The right wheel of a small rolling toy turns freely on a 1.5 mm axle, yet must be driven forward by sprung pawls on the axle and kept from turning backward by another pair on the gear case. Taking the tyre's inner face as zero and outward as positive, the case's pawls lie from -1.6 to -0.1 mm and the axle's from 1.3 to 2.8 mm; both pairs are opposed, with free tips at 5.2 mm radius, room to bend inward to 4.85 mm, and a 3.5 mm hole in the middle for the wheel's hub. The wheel can run against the case at -3.3 mm and a shoulder at 1.8 mm, the case's side stands at -2.3 mm, and the tyre has a bore of 11.8 mm, a width of 3.2 mm and an inner groove 0.25 mm deep; one pawl may carry 3.2 N, and 200,000 wheels are made a year.

Both pairs of pawls must let the wheel overrun forward and lock it the other way, so one tooth outline serves on both sides of a 1 mm web. I choose 19 teeth: with opposed pawls an odd count makes one of them catch within half a pitch, 9.5°. The teeth run from 5.15 to 4.85 mm radius, so a seated pawl keeps a slight preload. Chamfered mouths squeeze the pawls in at assembly.

Acetal is right for a wheel that spins on plated steel, and it moulds the fine teeth in two plain mould halves. The bore is 1.6 mm. The hub is 4.9 mm long, which limits the wheel's tilt to about 0.1 / 4.9, or 1.2°, and leaves 0.1 mm of float at each end.

The rim is 12 mm, so the tyre is stretched on, and a 0.25 mm bead keeps it there. It extends 2 mm inward to cover the case's pawls.

CAD program (build123d, mm):

```python
"""Ratchet wheel. It runs free on the axle, on a hub that reaches from the gear case to the ratchet."""

import math
from build123d import *

DRAFT = 1
LEAD_IN = 0.3
TYRE_W = 3.2
RIM_D = 12
RIM_BEAD = 0.25
BEAD_FLAT = RIM_D / 2 + 0.02
WHEEL_IN = 10.8
WHEEL_WEB = 1
END_FLOAT = 0.1
AXLE_D = 1.5
AXLE_PLAY = 0.1
FLAT_IN = 12.6
CASE_OUT = 8.5
RATCHET_TEETH, RATCHET_ROOT, RATCHET_TIP, MOUTH = 19, 5.15, 4.85, 0.5
BACKSTOP_IN = 7.5
FREE_HUB_D = 3.2
WEB_IN = WHEEL_IN + 0.1
DRUM_IN = CASE_OUT + 0.3


def level(z=0, at=(0, 0)):
    return Plane(origin=(*at, z))


def outline(corners, inset=0):
    """A face through the corners, each with its radius, drawn in by inset."""
    if sum(a[0] * b[1] - a[1] * b[0] for a, b in zip(corners, corners[1:] + corners[:1])) < 0:
        corners = corners[::-1]
    spots, runs = [Vector(c[0], c[1]) for c in corners], []
    for k, corner in enumerate(corners):
        come, go = (spots[k] - spots[k - 1]).normalized(), (spots[(k + 1) % len(spots)] - spots[k]).normalized()
        turn = math.atan2(come.cross(go).Z, come.dot(go))
        inward = (come + go).normalized().rotate(Axis.Z, 90)
        spot = spots[k] + inward * (inset / math.cos(turn / 2))
        radius = max(corner[2] - math.copysign(1, turn) * inset, 0.4) if len(corner) > 2 else 0
        reach, sag = radius * abs(math.tan(turn / 2)), math.copysign(radius, turn) * (1 / math.cos(turn / 2) - 1)
        runs.append([spot - come * reach, spot + inward * sag, spot + go * reach] if radius else [spot])
    edges = []
    for run, after in zip(runs, runs[1:] + runs[:1]):
        edges += [Edge.make_three_point_arc(*run)] if len(run) == 3 else []
        edges.append(Edge.make_line(run[-1], after[0]))
    return Face(Wire(edges))


def polar(radius, angle):
    return (radius * math.cos(math.radians(angle)), radius * math.sin(math.radians(angle)))


def turned(plane, corners):
    """A round body about the plane's normal, from an outline of radii and heights."""
    return plane * Solid.revolve(Plane.XZ * outline(corners), 360, Axis.Z)


def peg(plane, d, length, draft=DRAFT, lead=0):
    """A boss, pin or hole of diameter d on the plane; it narrows by its draft, and lead chamfers its end."""
    tip, way = d / 2 - abs(length) * math.tan(math.radians(draft)), math.copysign(1, length)
    end = [(tip, length - way * lead), (tip - lead, length)] if lead else [(tip, length)]
    return turned(plane, [(0, 0), (d / 2, 0), *end, (0, length)])


def mouth(plane, d, lead=LEAD_IN):
    """The lead-in of a hole of diameter d; it goes in along the plane's normal, or against it if lead is negative."""
    return turned(plane, [(0, 0), (d / 2 + abs(lead), 0), (d / 2, lead), (0, lead)])


def block(x0, x1, y0, y1, z0, z1):
    return Solid.make_box(abs(x1 - x0), abs(y1 - y0), abs(z1 - z0), Plane(origin=(min(x0, x1), min(y0, y1), min(z0, z1))))


def bead(radius):
    """The ring round a rim that keeps its tyre on."""
    return [(radius, TYRE_W / 2 - 0.5), (radius + RIM_BEAD, TYRE_W / 2), (radius, TYRE_W / 2 + 0.5)]


def wheel_blank(drum=0):
    """drum lengthens the rim inward. The gate lies on a flat of the bead, under the tyre."""
    rim = RIM_D / 2
    blank = turned(Plane.XY, [(0, -drum), (rim, -drum), *bead(rim), (rim, TYRE_W - LEAD_IN), (rim - 0.15, TYRE_W), (0, TYRE_W)])
    return blank - block(BEAD_FLAT, RIM_D, -rim, rim, 0, TYRE_W)


pitch, drum, web = 360 / RATCHET_TEETH, WHEEL_IN - DRUM_IN, WEB_IN - WHEEL_IN
inner, outer = BACKSTOP_IN + END_FLOAT - WHEEL_IN, FLAT_IN - END_FLOAT - WHEEL_IN
with BuildSketch() as ring:
    with BuildLine():
        for k in range(RATCHET_TEETH):
            start, end = k * pitch, (k + 1) * pitch
            ThreePointArc(polar(RATCHET_ROOT, start), polar((RATCHET_ROOT + RATCHET_TIP) / 2, start + pitch / 2), polar(RATCHET_TIP, end))
            Line(polar(RATCHET_TIP, end), polar(RATCHET_ROOT, end))
    make_face()
with BuildPart() as wheel:
    add(wheel_blank(drum))
    for floor, rim, way in ((web, -drum, -1), (web + WHEEL_WEB, TYRE_W, 1)):
        extrude(level(floor) * ring.sketch.face(), amount=abs(rim - floor), dir=(0, 0, way), mode=Mode.SUBTRACT)
        add(mouth(level(rim), 2 * RATCHET_TIP - 0.1, -way * (MOUTH + 0.05)), mode=Mode.SUBTRACT)  # closes the pawls as they go in
    add(peg(level(web), FREE_HUB_D, inner - web, 0.55, 0.15))
    add(peg(level(web), FREE_HUB_D, outer - web, 0))
    Hole((AXLE_D + AXLE_PLAY) / 2)
    add(mouth(level(inner), AXLE_D + AXLE_PLAY, 0.2), mode=Mode.SUBTRACT)

result = wheel.part
```
